Design the fixed base of a robot arm that hangs under a steel deck. Five a year. All heights are below the deck's face, on the arm's vertical axis.

- Deck: eight M20 threads at (±250, ±180) and (±180, ±250) mm; 16 mm pin holes at x = ±285; a 200 mm cable hole in the middle.
- Reducer: its flange seats at 200 mm, with a 410 mm pilot that reaches 59 mm up into the base, sixteen M16 screws on a 446 mm circle, and a 10 mm pin on the same circle, at −x.
- Connector box: its back lies at y = −314, centred at 98 mm, 576 × 176 mm, with M8 screws at ±272 and ±40 mm. A 76 mm cable bundle enters there.
- Turning stop: a dog strikes either side of a fixed lug at y = −270 to −314, from 258 to 283 mm down. The lug is 42 mm wide there.
- Earth: the leads from the box and the deck meet on an M6 screw under the foot, at (290, −100) mm.
- Zero gauge: its 6 mm pin enters the barrel's side at +x, 180 mm down.

The arm pulls with 12 kN and tilts with 10 kN m; the drive can push 9 kN m into the stop.

Flange, barrel, cable window, box seat and stop lug in one stiff piece suit a casting. At five a year the mould is printed in sand, so there is no pattern and no draft. Ductile iron takes the blow on the lug, where grey iron could crack.

A 530 mm barrel with 18 mm walls joins a 620 mm square foot, 45 mm thick, to a 45 mm ring that holds the reducer's pilot and threads. Four ribs carry the tilt from the barrel into the foot's corners. Across 500 mm, 10 kN m is 20 kN on a row of screws, which is little for M20.

A flat panel with a 240 × 100 mm window takes the connector box and the cables. The lug stands outside the barrel, so it hangs from a 140 mm wide block that runs into the wall, and it widens to 96 mm at its root. It meets 9 kN m / 0.29 m = 31 kN.

Foot, reducer seat and screw seats are milled; the rest stays as cast.

The part in build123d (millimetres):

```python
"""Base."""

import functools
import math
from collections import namedtuple
from build123d import *

STOCK = 3  # left on the castings' machined faces
CUTTER_R = 9.525
LEAD = 0.8  # lead-in of seats and spigots
FINE_PITCH = {14: 1.5, 17: 1, 18: 1, 22: 1.5, 23: 1, 33: 1.5, 40: 1.5}
THREAD_PITCH = {3: 0.5, 4: 0.7, 5: 0.8, 6: 1, 8: 1.25, 10: 1.5, 12: 1.75, 16: 2, 20: 2.5, **FINE_PITCH}
TAP_DRILL = {3: 2.5, 4: 3.3, 5: 4.2, 6: 5, 8: 6.8, 10: 8.5, 12: 10.2, 14: 12.5, 16: 14, 18: 17, 20: 17.5, 33: 31.5}
CLEARANCE = {3: 3.4, 4: 4.5, 5: 5.5, 6: 6.6, 8: 9, 10: 11, 12: 13.5, 16: 17.5, 20: 22}
SPOT_FACES, SPOT_DEPTH = {6: 11, 8: 22, 20: 40}, 2  # the flats milled under screw heads or washers, by thread, and their depth
Drilled = namedtuple("Drilled", "plane d depth tap thread sink ream pitch", defaults=(0, 0, 0, False, 0))  # the plane lies on the mouth and faces out; pitch: if not the usual one
Facing = namedtuple("Facing", "plane size inner height island", defaults=(0, STOCK, False))  # a flat, round or (w, h); an island is left as a spigot
Seat = namedtuple("Seat", "plane d depth cored lead", defaults=(LEAD,))  # a bore from its mouth, in a cored hole
Groove = namedtuple("Groove", "plane clip")  # in a seat; its circlip stands on the plane
Sink = namedtuple("Sink", "plane d depth")  # a counterbore
BackFace = namedtuple("BackFace", "plane size inner")  # a flat ring behind a flange, which a disc cutter reaches from outside


def ring(diameter, count, start=0.0):
    """Points evenly spaced on a bolt circle."""
    return [polar(diameter / 2, start + 360 * k / count) for k in range(count)]


def polar(radius, angle):
    return (radius * math.cos(math.radians(angle)), radius * math.sin(math.radians(angle)))


def corners(width, height):
    return [(x * width / 2, y * height / 2) for x, y in ((1, 1), (-1, 1), (-1, -1), (1, -1))]


def row(pitch, count, y=0.0):
    return [((k - (count - 1) / 2) * pitch, y) for k in range(count)]


def facing(origin, normal, x=None):
    """A plane at origin that faces along normal, one of "+X" to "-Z"."""
    way = [0, 0, 0]
    way["XYZ".index(normal[1])] = 1 if normal[0] == "+" else -1
    return Plane(origin, x or ((0, 1, 0) if normal[1] == "X" else (1, 0, 0)), way)


def on(plane, x=0.0, y=0.0, z=0.0, turn=0.0):
    """The plane, shifted and turned in its own axes."""
    return Plane(plane.location * Pos(x, y, z) * Rot(0, 0, turn))


def radial(plane, angle, radius, z):
    """A plane that faces away from the plane's normal."""
    return Plane(plane.location * Rot(0, 0, angle) * facing((radius, 0, z), "+X").location)


def tapped(plane, points, m, thread):
    return [Drilled(on(plane, *p), TAP_DRILL[m], thread + 3 * THREAD_PITCH[m], m, thread) for p in points]


def tapped_through(plane, points, m, wall):
    return [Drilled(on(plane, *p), TAP_DRILL[m], wall + 3 * THREAD_PITCH[m], m, wall + 2.5 * THREAD_PITCH[m]) for p in points]


def clear(plane, points, m, wall):
    return [Drilled(on(plane, *p), CLEARANCE[m], wall + 1) for p in points]


def reamed(plane, points, d, depth):
    return [Drilled(on(plane, *p), d, depth, ream=True) for p in points]


Reducer = namedtuple("Reducer", "output body flange length front back case_holes case_m output_holes output_m inlet inlet_from inlet_to ratio pin output_pin")
J1_REDUCER = Reducer(370, 410, 484, 140, 9, 81, ring(446, 16, 11.25), 16, ring(320, 12, 15), 16, 160, -126, 0, 45, 10, 160)
PIN_SUNK = 11
ZERO_HOLE = (6, 6)  # at an axis's zero, a gauge with two pins enters such a hole in each of its links


def case_pin(reducer):
    return (-math.hypot(*reducer.case_holes[0]), 0)


def pin_hole(plane, at, d):
    return reamed(plane, [at], d, PIN_SUNK + 2)


def zero_hole(plane):
    return reamed(plane, [(0, 0)], *ZERO_HOLE)


FOOT, FOOT_THICK, FOOT_CORNER, BASE_D, BASE_HEIGHT, BASE_WALL, BASE_RING = 620, 45, 70, 530, 200, 18, 45
FOOT_SCREWS = corners(500, 360) + corners(360, 500)
FOOT_DOWELS, FOOT_EARTH = row(570, 2), (290, 100)
PANEL, PANEL_WALL, BASE_WINDOW = (580, 184), 16, (240, 100)
PANEL_FACE = facing((0, -FOOT / 2 - 4, -98), "-Y")
PANEL_SCREWS = corners(544, 80)
BASE_LUG, BASE_LUG_R, BASE_LUG_TIP = (96, 42), (270, 314), (-258, -283)  # its width at root and tip, its radii, and where its two striking faces begin and end


def outline(points):
    """A face through the points; a third number rounds that corner."""
    with BuildSketch() as sketch:
        Polygon(*[p[:2] for p in points], align=None)
        for x, y, radius in [p for p in points if len(p) > 2]:
            fillet(sketch.vertices().sort_by_distance((x, y))[0], radius)
    return sketch.sketch


def turn(points, plane=Plane.XY, mode=Mode.ADD):
    """Revolves an outline of (radius, height) about the plane's normal."""
    return revolve(plane.location * Plane.XZ.location * outline(points), Axis(plane.origin, plane.z_dir), mode=mode)


def boss(plane, d, height, mode=Mode.ADD):
    with Locations(plane):
        Cylinder(d / 2, height, align=(Align.CENTER, Align.CENTER, Align.MIN), mode=mode)


def pad(plane, size, height, corner=0, mode=Mode.ADD):
    with BuildSketch(plane) as sketch:
        RectangleRounded(*size, corner) if corner else Rectangle(*size)
    extrude(sketch.sketch, height, plane.z_dir, mode=mode)


def prism(plane, points, height, mode=Mode.ADD):
    extrude(plane.location * outline(points), height, plane.z_dir, mode=mode)


def pierce(plane, points, d, depth):
    """Plain holes, down from the plane."""
    with Locations(*[on(plane, *p, -depth / 2) for p in points]):
        Cylinder(d / 2, depth, mode=Mode.SUBTRACT)


@functools.cache
def drill_body(d, depth, tap, thread, sink):
    """The room that a drill, its tap and its countersink leave."""
    r = (tap or d) / 2
    mouth = [(sink / 2, 0), (r, r - sink / 2)] if sink else [(r, 0)]
    core = [(r, -thread), (d / 2, -thread)] if tap else []
    with BuildPart() as body:
        turn([(0, 0), *mouth, *core, (d / 2, -depth), (0, -depth - 0.3 * d)])
    return body.part


def drill(holes):
    add([h.plane.location * drill_body(*h[1:6]) for h in holes], mode=Mode.SUBTRACT)


def clip_groove(clip, z):
    """The groove of a circlip that stands on z: where it begins and ends."""
    return z - (clip.slot - clip.thick) / 2, z + (clip.slot + clip.thick) / 2


def machine(cuts):
    """Mills a piece's flats, spigots, seats, grooves and counterbores."""
    for cut in cuts:
        if isinstance(cut, Seat):
            r = cut.d / 2
            turn([(0, 0), *[(r + cut.lead, 0)] * (cut.lead > 0), (r, -cut.lead), (r, -cut.depth), (0, -cut.depth)], cut.plane, Mode.SUBTRACT)
        elif isinstance(cut, Groove):
            boss(cut.plane.offset(clip_groove(cut.clip, 0)[0]), cut.clip.groove, cut.clip.slot, Mode.SUBTRACT)
        elif isinstance(cut, Sink):
            pierce(cut.plane, [(0, 0)], cut.d, cut.depth)
        elif isinstance(cut, BackFace):
            turn([(cut.inner / 2, 0), (cut.size / 2, 0), (cut.size / 2, STOCK + 0.5), (cut.inner / 2, STOCK + 0.5)], cut.plane, Mode.SUBTRACT)
        elif cut.island:
            r, rim, top = cut.inner / 2, cut.size / 2, cut.height - STOCK
            turn([(r, 0), (rim, 0), (rim, cut.height + 1), (0, cut.height + 1), (0, top), (r - LEAD, top), (r, top - LEAD)], cut.plane, Mode.SUBTRACT)
        elif isinstance(cut.size, tuple):
            pad(cut.plane, cut.size, cut.height + 0.5, CUTTER_R, Mode.SUBTRACT)
        else:
            boss(cut.plane, cut.size, cut.height + 0.5, Mode.SUBTRACT)


def top(z):
    return Plane.XY.offset(z)


Casting = namedtuple("Casting", "rough cuts holes")


def cored(d):
    return d - 2 * STOCK


BASE_SEAT, FOOT_UNDER = facing((0, 0, -BASE_HEIGHT), "-Z"), facing((0, 0, -FOOT_THICK), "-Z")
FOOT_SPOTS = [Facing(on(FOOT_UNDER, *p, -SPOT_DEPTH), SPOT_FACES[20], height=SPOT_DEPTH) for p in FOOT_SCREWS]


def rough_base():
    with BuildPart() as base:
        pad(top(-FOOT_THICK), (FOOT, FOOT), FOOT_THICK + STOCK, FOOT_CORNER)
        boss(top(-BASE_HEIGHT - STOCK), BASE_D, BASE_HEIGHT)
        fillet(base.edges().filter_by(GeomType.CIRCLE).filter_by(lambda e: abs(e.radius - BASE_D / 2) < 0.01).sort_by(Axis.Z)[-1], 10)
        for angle in range(45, 360, 90):
            rib = [(BASE_D / 2 - 5, 5 - FOOT_THICK), (FOOT * 0.6, 5 - FOOT_THICK), (BASE_D / 2 + 8, 15 - BASE_HEIGHT), (BASE_D / 2 - 5, 15 - BASE_HEIGHT)]
            prism(Plane(Rot(0, 0, angle) * Plane.XZ.offset(-10).location), rib, 20)
        pad(PANEL_FACE.offset(-PANEL_WALL), PANEL, PANEL_WALL, 12)
        pad(on(PANEL_FACE, 0, -10, -100), (BASE_WINDOW[0] + 2 * BASE_WALL, BASE_WINDOW[1] + 2 * BASE_WALL), 90, 20)
        (root, tip), (inner, outer) = BASE_LUG, BASE_LUG_R
        side = [(root / 2, 1 - BASE_HEIGHT), (tip / 2, BASE_LUG_TIP[0]), (tip / 2, BASE_LUG_TIP[1], 3)]
        prism(facing((0, -inner, 0), "-Y"), side + [(-x, *rest) for x, *rest in side[::-1]], outer - inner)
        pad(facing((0, -outer, 21 - BASE_HEIGHT), "+Y"), (root + 44, 40), outer - BASE_D / 2 + BASE_WALL - 4, 10)
        turn([(0, BASE_RING - BASE_HEIGHT), (BASE_D / 2 - BASE_WALL, BASE_RING - BASE_HEIGHT, 8), (BASE_D / 2 - BASE_WALL, BASE_RING), (0, BASE_RING)], mode=Mode.SUBTRACT)
        boss(top(-BASE_HEIGHT - STOCK), cored(J1_REDUCER.body), BASE_HEIGHT, Mode.SUBTRACT)
        pad(on(PANEL_FACE, 0, -2, -120), BASE_WINDOW, 120, 20, Mode.SUBTRACT)
    return base.part


BASE_CASTING = Casting(
    rough_base,
    [Facing(top(0), (FOOT + 20, FOOT + 20), BASE_D - 2 * BASE_WALL), Facing(BASE_SEAT, BASE_D + 6, cored(J1_REDUCER.body)), Seat(BASE_SEAT, J1_REDUCER.body, BASE_RING + 1, cored(J1_REDUCER.body)), *FOOT_SPOTS],
    [*clear(top(0), FOOT_SCREWS, 20, FOOT_THICK), *reamed(top(0), FOOT_DOWELS, 16, 24), *tapped_through(BASE_SEAT, J1_REDUCER.case_holes, 16, BASE_RING), *tapped_through(PANEL_FACE, PANEL_SCREWS, 8, PANEL_WALL),
     *tapped(FOOT_UNDER, [FOOT_EARTH], 6, 15),
     *pin_hole(BASE_SEAT, case_pin(J1_REDUCER), J1_REDUCER.pin), *zero_hole(radial(top(0), 0, BASE_D / 2, 20 - BASE_HEIGHT))])
casting = BASE_CASTING

with BuildPart() as part:
    add(casting.rough())
    machine(casting.cuts)
    drill(casting.holes)

result = part.part
```
